On each side of a standing rider's chest, a wing extends the chest plate rearward past the ribs. The chest plate's side face is flat, 168 mm high and 36 mm deep from front to rear. Measured from its lower front corner, it has holes 22 mm back: an M8 clearance hole 18 mm up for the lifting sling's eye, and smaller ones at 84 and 150 mm. The sling pulls the eye with up to 763 N, rearward and 40° below level. A chest belt and a sling cord fasten about 117 mm back, at heights that change with the rider. The rider may also lean sideways on the wing's rear with 200 N. Forty are needed a year, for indoor use, and they should be light.

The wing is a flat 6.35 mm plate of 5052-H32, laser-cut. Being flat, with its threads cut right through, one shape serves both sides.

The sling's screw passes chest plate and wing together through a 9 mm hole, 18 mm from the wing's nearest edges. The pull bears on it with 763 / (8 × 6.35) = 15 MPa. Two 5.5 mm holes take the other fastenings.

Belt and cord heights vary, so the rear edge has a column of eleven M5 threads at 15 mm pitch, which gives 150 mm of choice. The lower rear corner drops 55 mm to make room for it.

Two windows save mass and leave a 22 mm bar between them. A sideways lean of 200 N bends the plate beside the windows to less than 30 MPa, against a yield near 160.

CAD program (CadQuery, mm):

```python
"""Chest wing. x runs rearward and y up; the lower front corner of the chest plate's side face lies at (318.73, 958)."""

from math import sin, sqrt, tan
import cadquery as cq

THICK = 6.35
CLEAR = {3: 3.4, 4: 4.5, 5: 5.5, 6: 6.6, 8: 9}  # clearance holes by thread
CHEST_Y = 250
CHEST_Z = (958, 1126)
CHEST_HALF = 116
CHEST_FACET = 69
CHEST_BEND = 12
CHEST_T = 7.94  # thickness of the chest plate
CHEST_X = CHEST_HALF + CHEST_FACET * sqrt(0.5) + CHEST_BEND + CHEST_T
STUB_Y = CHEST_Y + CHEST_X - CHEST_HALF
WING_OUTLINE = [(STUB_Y + 4, CHEST_Z[0], 4), (356, CHEST_Z[0], 10), (424, 903, 8), (447, 903, 8),
    (447, 1085, 20), (408, CHEST_Z[1], 20), (STUB_Y + 4, CHEST_Z[1], 4)]
WING_WINDOWS = [[(366, 1046, 8), (420, 1046, 8), (420, 1076, 8), (398, 1104, 8), (366, 1104, 8)],
    [(366, 980, 8), (420, 994, 8), (420, 1024, 8), (366, 1024, 8)]]
SLING_HOLE, WING_EYE, WING_SCREW = [(STUB_Y + 22, z) for z in (976, 1042, 1108)]  # all three pass the plate and its wing
WING_ROW = [(436, 915 + 15 * k) for k in range(11)]


def contour(corners):
    """An outline through rounded corners (x, y, radius)."""
    arcs = []
    for before, corner, after in zip(corners[-1:] + corners[:-1], corners, corners[1:] + corners[:1]):
        at, r = cq.Vector(*corner[:2]), corner[2]
        a = (cq.Vector(*before[:2]) - at).normalized()
        b = (cq.Vector(*after[:2]) - at).normalized()
        half = a.getAngle(b) / 2
        points = [at + a * (r / tan(half)), at + (a + b).normalized() * (r / sin(half) - r), at + b * (r / tan(half))]
        arcs.append([(p.x, p.y) for p in points])
    start, middle, end = arcs[0]
    outline = cq.Workplane("XY").moveTo(*start).threePointArc(middle, end)
    for start, middle, end in arcs[1:]:
        outline = outline.lineTo(*start).threePointArc(middle, end)
    return outline.close()


wing = contour(WING_OUTLINE).extrude(THICK)
for window in WING_WINDOWS:
    wing = wing.cut(contour(window).extrude(THICK))

result = (
    wing.faces(">Z").workplane(origin=(0, 0, THICK))
    .pushPoints([WING_EYE, WING_SCREW]).hole(CLEAR[5])
    .pushPoints(WING_ROW).hole(5)  # tapped holes have their thread's diameter
    .pushPoints([SLING_HOLE]).hole(CLEAR[8])
)
```
